We need the left rear side wall of a round floor-cleaning robot, 300,000 a year. Datum: floor under the body's middle, x forward, y left, z up.

- Outer skin: radius 175.5 at z 21, from x -6 back to y 74, and from z 18.5 to 69.
- It stands on the chassis floor: edge radius 171.4, underside z 17.5, top z 21. Three 3.2 mm holes come up through that floor at radius 167.6, at 96, 135 and 147 degrees from x.
- The shell above has an outer radius of 175.0 at z 69, and a rebate, open inward, of radius 173.9 from z 69 to 71.7. The joint must not step.
- The blower blows out behind this wall at 124 degrees, z 44, through an outlet of 18 x 16 mm. Let the air out freely, but keep fingers away from it.

Indoor use, light knocks. The mould may have two slides at most.

The wall has to align with its neighbours, pass air and take knocks, so I mould it in PC-ABS. It is 3.6 mm thick at the foot. Both faces have 0.6 degrees of draft, which leaves 2.6 mm at the top.

A tongue 1.4 mm thick and 2.5 mm high enters the shell's rebate with about 0.1 mm to spare and keeps the wall from standing proud. Inward the rebate is open and the bosses end 39 mm below the joint, so with the rebate alone a knock or warping can make a step. I therefore ask the shell's designer for four ribs behind the tongue, at 100, 116, 132 and 148 degrees: 8 mm wide, 1.5 mm deep, from the shell's inner face above the rebate down to z 69, with their outer faces at radius 172.3, 0.1 mm from the tongue. The joint depends on them: they hold the tongue inward as the rebate holds it outward. Three bosses of 6.4 mm, each tied to the wall by a web, take thread-forming screws from below.

The grille has 98 holes of 2.7 mm, too small for a finger. Together they open 561 mm², almost twice the outlet's 288 mm². Their staggered pitch of 5.1 x 5.3 mm leaves lands of about 1 mm. All holes are parallel, not radial, so one slide draws the whole grille.

The part in CadQuery (millimetres):

```python
"""Left wall."""

from math import radians, tan
import cadquery as cq

SIDE_WALL = 3.6
DRAFT = 0.6
SLOPE = tan(radians(DRAFT))
PILOT = 2.5
BOSS = 6.4
R = 175.5
BASE = 18.5
FLOOR = 21
SEAM = 69
BODY_END = -6  # the wall's front end
REAR_HALF = 74
GRILLE_COLUMNS, GRILLE_ROWS, GRILLE_PITCH, GRILLE_HOLE, GRILLE_Z = 7, 8, (5.1, 5.3), 2.7, 42.6
LEFT_GRILLE = 124  # exhaust
WALL_BOSS_R = 167.6
LEFT_WALL_BOSSES = (96, 135, 147)


def arc(inner, outer, front, rear, start, end, draft=DRAFT):
    """A curved wall between x = front and y = rear, narrowing from start to end."""
    height = end - start
    inset = height * tan(radians(draft))
    ring = (
        cq.Workplane("XZ")
        .polyline([(inner, start), (outer, start), (outer - inset, end), (inner + inset, end)])
        .close()
        .revolve(360, (0, 0, 0), (0, 1, 0))
    )
    sector = (
        cq.Workplane("XY", origin=((front - 2 * R) / 2, (rear + 2 * R) / 2, start))
        .rect(front + 2 * R, 2 * R - rear)
        .extrude(height, taper=draft)
    )
    return ring.intersect(sector)


def webbed_boss(angle, start, end):
    """A screw boss tied to the wall by a web."""
    height = end - start
    foot = R - 2.5
    centre = cq.Workplane("XY", origin=(WALL_BOSS_R, 0, start))
    web = (
        cq.Workplane("XY", origin=((WALL_BOSS_R + foot) / 2, 0, start))
        .rect(foot - WALL_BOSS_R, 1.8)
        .extrude(height, taper=DRAFT)
    )
    pilot = centre.circle(PILOT / 2).extrude(height, taper=DRAFT)
    boss = (
        cq.Workplane("XY", origin=(WALL_BOSS_R, 0, start))
        .circle(BOSS / 2)
        .extrude(height, taper=DRAFT)
        .union(web)
        .cut(pilot)
    )
    return boss.rotate((0, 0, 0), (0, 0, 1), angle)


def grille(angle):
    """The holes of a staggered grille in the side wall."""
    du, dz = GRILLE_PITCH
    return (
        cq.Workplane("YZ", origin=(R + 2, 0, GRILLE_Z))
        .rarray(du, dz, GRILLE_COLUMNS, GRILLE_ROWS)
        .circle(GRILLE_HOLE / 2)
        .rarray(du, dz, GRILLE_COLUMNS - 1, GRILLE_ROWS - 1)
        .circle(GRILLE_HOLE / 2)
        .extrude(-6.4)
        .rotate((0, 0, 0), (0, 0, 1), angle)
    )


inner = R - SIDE_WALL + (SEAM - 0.1 - FLOOR) * SLOPE

wall = arc(R - SIDE_WALL, R, BODY_END, REAR_HALF + 0.1, BASE, FLOOR, 0)
wall = wall.union(arc(R - SIDE_WALL, R, BODY_END, REAR_HALF + 0.1, FLOOR, SEAM - 0.1))
wall = wall.union(arc(inner, inner + 1.4, BODY_END - 2, REAR_HALF + 7, SEAM - 0.1, SEAM + 2.4, 2))  # tongue, between the shell's rebate and its ribs
for a in LEFT_WALL_BOSSES:
    wall = wall.union(webbed_boss(a, FLOOR, FLOOR + 9))
wall = wall.cut(grille(LEFT_GRILLE))

result = wall
```
